Three copper bars at 400 V run one above the other in hot transformer oil, and this part keeps them in place when a short circuit drives two of them apart with about 600 N. It hangs on two earthed steel brackets with M10 bolts, 530 mm apart on a level line. From the left bracket's bolt, M8 bolts hold the first bar at −45 and 230 mm, both 60 mm up. The second bar's bolts are at 130 and 362.5 mm and the third's at 482.5 mm, all on the brackets' line. A live bar behind has its top edge 40 mm below that line. The oil can reach 100 °C, and the part must insulate and leave nothing in the oil. 300 are needed a year.

The part must insulate, stay strong in hot oil and take bolts. Densified wood does all three, and it dries and soaks up oil along with the windings. It comes as board, so a saw and a drill finish it.

I make it 625 × 110 × 19 mm. That carries the outermost holes about 25 mm inside every edge, so a bolt pushed sideways can't split its way out. The lower edge lies 26 mm under the brackets' line and stays 14 mm above the live bar behind.

The short-circuit force lies in the plane of the board, where it is stiffest. If two M8 bolts share 600 N, each presses on 8 × 19 mm with 2 MPa.

Five holes of 9 mm take the bars' bolts and two of 11 mm the brackets'. The small play lets copper and wood be lined up before tightening.

The model, in build123d:

```python
"""Link board. From its lower left corner. It holds the three link bars against the forces of a short circuit."""

from build123d import *

BACK = (0, 1, 0)


def row(count, pitch, middle=0):
    return [middle + (i - (count - 1) / 2) * pitch for i in range(count)]


CLEAR = {4: 4.5, 5: 5.5, 6: 6.6, 8: 9, 10: 11, 12: 13.5, 20: 21}
BASE_H = 50
LV_OPENING = (620, 1815)
LV_MID = sum(LV_OPENING) / 2
FLOOR_T = 6
TANK_FLOOR = BASE_H + FLOOR_T
POLE_PITCH, MAIN_X = 95, LV_MID - 180
POLE_X = row(3, POLE_PITCH, MAIN_X)
WINDOW_H = 450
PACKETS = [(170, 58), (150, 98), (120, 134), (90, 154), (50, 172)]  # width of the strips, depth of the stack
CORE_W = PACKETS[0][0]
YOKE_Z = (WINDOW_H + CORE_W) / 2  # from the coils' middle
FOOT_UNDER = 30
CORE_Z = TANK_FLOOR + FOOT_UNDER + CORE_W / 2 + YOKE_Z
COIL_H = 430
LEAD_LAP = 60
LAP_Z = CORE_Z + COIL_H / 2 + LEAD_LAP
LINK_Z = (LAP_Z + 120, LAP_Z + 60, LAP_Z)
LINK_BOLTS = [[(x, z) for x in xs] for xs, z in zip(((605, 880), (780, POLE_X[1] - 25)), LINK_Z)] + [[(POLE_X[2], LINK_Z[1])]]
LINK_BOARD_X = (580, 1205)
LINK_BOARD_Z = (790, 900)
LINK_BRACKET_X = (650, 1180)
BOARD_T = 19


def block(xs, ys, zs, mode=Mode.ADD):
    with Locations((min(xs), min(ys), min(zs))):
        Box(max(xs) - min(xs), max(ys) - min(ys), max(zs) - min(zs), align=Align.MIN, mode=mode)


def bosses(points, way, d, length, mode=Mode.ADD):
    with Locations(*[Plane(p, z_dir=way) for p in points]):
        Cylinder(d / 2, length, align=(Align.CENTER, Align.CENTER, Align.MIN), mode=mode)


def drill(points, way, d, depth):
    bosses(points, way, d, depth, Mode.SUBTRACT)


(left, right), (foot, top) = LINK_BOARD_X, LINK_BOARD_Z
with BuildPart() as part:
    block((0, right - left), (0, BOARD_T), (0, top - foot))
    drill([(x - left, 0, z - foot) for bolts in LINK_BOLTS for x, z in bolts], BACK, CLEAR[8], BOARD_T)
    drill([(x - left, 0, LINK_Z[1] - foot) for x in LINK_BRACKET_X], BACK, CLEAR[10], BOARD_T)

result = part.part
```
